- Closes the top of a ducted air conditioner's indoor unit that hangs in a ceiling void. Cold air at slight suction lies beneath it.
- Datum: middle of the cabinet's rear bottom edge; x along the length, y towards the supply face, z up.
- The walls' outer faces form a rectangle: x ±767.5, y 1 to 747 mm. Their top edges are at z 365.
- Pilot holes for ST4.2 screws in the walls, all at z 354. Rear: x ±748.5, 702, −630 and ±300. Front: x ±92, ±420 and ±700. Both ends: y 68, 305, 525 and 685.
- A filter frame sticks out of the rear wall; its top is at z 342.5.
- Foam sheets 5 mm thick are glued to the underside.
- The fan set's overhang pulls on the front wall near its top edge with about 95 N.
- Damp air at 27 °C outside. 3,000 a year.

The lid has to tie four walls together, stay flat for the foam and leak little. I fold it from one 1 mm galvanised sheet, punched on the turret and powder coated against damp.

A rim turned down all round does three jobs. It stiffens the edges, laps the walls by 22 mm and takes the screws from the side, so no screw pierces the top. It is 25 mm deep, which ends at z 343, just 0.5 mm above the filter frame.

The outside is 1,537 × 748 mm, so the rim's inner faces meet the walls. The top lies at z 368, with 2 mm between its underside and the wall edges.

Twenty 4.8 mm holes match the pilots. The six along the front pass the fan's 95 N into the rim. The corners are left open by 2 mm, so the four rims fold without tearing and need no welding.

The part in FreeCAD (millimetres):

```python
"""Top panel."""

import FreeCAD as App
import Part
from FreeCAD import Vector

LENGTH, DEPTH, HEIGHT = 1537, 748, 368
T, RIM = 1, 25  # sheet (its inner bend radius is the same), depth of the rim
KNEE = 2 * T
END = LENGTH / 2
CLEAR = 4.8
FRAME_L = 1313
FRAME_X = 36
DECK_STUD_X = (92, 420)
SIDES = (1, -1)

FRAME_SCREW_X = [FRAME_X + s * (FRAME_L / 2 + 9.5) for s in SIDES]
TOP_Z, FRONT_X = HEIGHT - 14, [s * x for s in SIDES for x in (*DECK_STUD_X, 700)]
CORNER_X = [*FRAME_SCREW_X, END - 20, 20 - END]

low = HEIGHT - RIM
X, Y = Vector(1, 0, 0), Vector(0, 1, 0)


def block(length, width, height, axis, radius):
    """Block standing on the rim's lower edge, its top edges along the axis rounded."""
    box = Part.makeBox(
        length, width, height, Vector(-length / 2, (DEPTH - width) / 2, low)
    )
    edges = [
        e
        for e in box.Edges
        if e.CenterOfMass.z > low + height - 0.1
        and abs(e.tangentAt(e.FirstParameter).dot(axis)) > 0.9
    ]
    return box.makeFillet(radius, edges)


# Top sheet with its front and rear rims
along_x = block(LENGTH - 2 * KNEE, DEPTH, RIM, X, KNEE).cut(
    block(LENGTH - 2 * KNEE, DEPTH - 2 * T, RIM - T, X, T)
)

# Top sheet with its end rims
along_y = block(LENGTH, DEPTH - 2 * KNEE, RIM, Y, KNEE).cut(
    block(LENGTH - 2 * T, DEPTH - 2 * KNEE, RIM - T, Y, T)
)

# Screw holes in the rims
rear_holes = [
    Part.makeCylinder(CLEAR / 2, 6, Vector(x, 0, TOP_Z), Y)
    for x in (*CORNER_X, 300, -300)
]
front_holes = [
    Part.makeCylinder(CLEAR / 2, 6, Vector(x, DEPTH - 6, TOP_Z), Y) for x in FRONT_X
]
end_holes = [
    Part.makeCylinder(CLEAR / 2, 2 * LENGTH, Vector(-LENGTH, y, TOP_Z), X)
    for y in (68, 305, 525, 685)
]

panel = along_x.fuse(along_y).removeSplitter()
result = panel.cut(rear_holes + front_holes + end_holes)
Part.show(result)
```
